This is the cutting wheel of a hand tool that rolls through pastry, pasta and tray bakes on a flat board.

- It turns on a fixed bush, 8.4 mm across and 1.0 mm thick, centred on the axle.
- Two flat faces, 10 mm across and 1.0 mm apart, guide it sideways. It must spin freely between them without visible wobble.
- The holder reaches 5 mm below the axle's centre, and sheets are up to 20 mm thick.
- Behind the axle the wheel runs in a slot of the holder. The slot is 1.0 mm wide for the first 9.5 mm, then widens to 2.6 mm or more, and ends 30.5 mm back.
- It carries up to 25 N downward.
- It meets butter, salt and sugar, and is washed by hand.
- 250,000 are needed a year.

Sheet thickness and holder need a radius above 25 mm, and the slot ends at 30.5 mm. A 55 mm disc gives 27.5 mm, so 22.5 mm is free under the holder.

The disc is 0.9 mm thick, which leaves 0.1 mm of side play between the faces. Over their 10 mm that lets the rim lean about 0.3 mm each way. The 8.6 mm bore has 0.2 mm of play on the bush.

Both faces are bevelled over the last 2 mm, down to a land of 0.1 mm. This parts the dough without a feather edge that would soon turn on the board.

Hardened 420 stainless keeps that edge and stands washing. The disc is blanked with spare stock on the rim, tumbled, hardened between flat plates to keep it true, then ground to its bevels and brushed.

The part in FreeCAD (millimetres):

```python
"""Wheel, lying flat: the axle runs along Z, and the origin is the axle's centre, midway through the disc."""

import FreeCAD as App
import Part
from FreeCAD import Vector

WHEEL_D, BEVEL_W = 55, 2
WHEEL_T, EDGE_LAND = 0.9, 0.1
BUSH_D = 8.4
BORE_D = BUSH_D + 0.2  # in the wheel

r = WHEEL_D / 2
half = [(BORE_D / 2, WHEEL_T / 2), (r - BEVEL_W, WHEEL_T / 2), (r, EDGE_LAND / 2)]

points = [Vector(x, 0, -z) for x, z in half] + [Vector(x, 0, z) for x, z in half[::-1]]
profile = Part.Face(Part.makePolygon(points + points[:1]))
wheel = profile.revolve(Vector(0, 0, 0), Vector(0, 0, 1), 360)

result = wheel
Part.show(result)
```
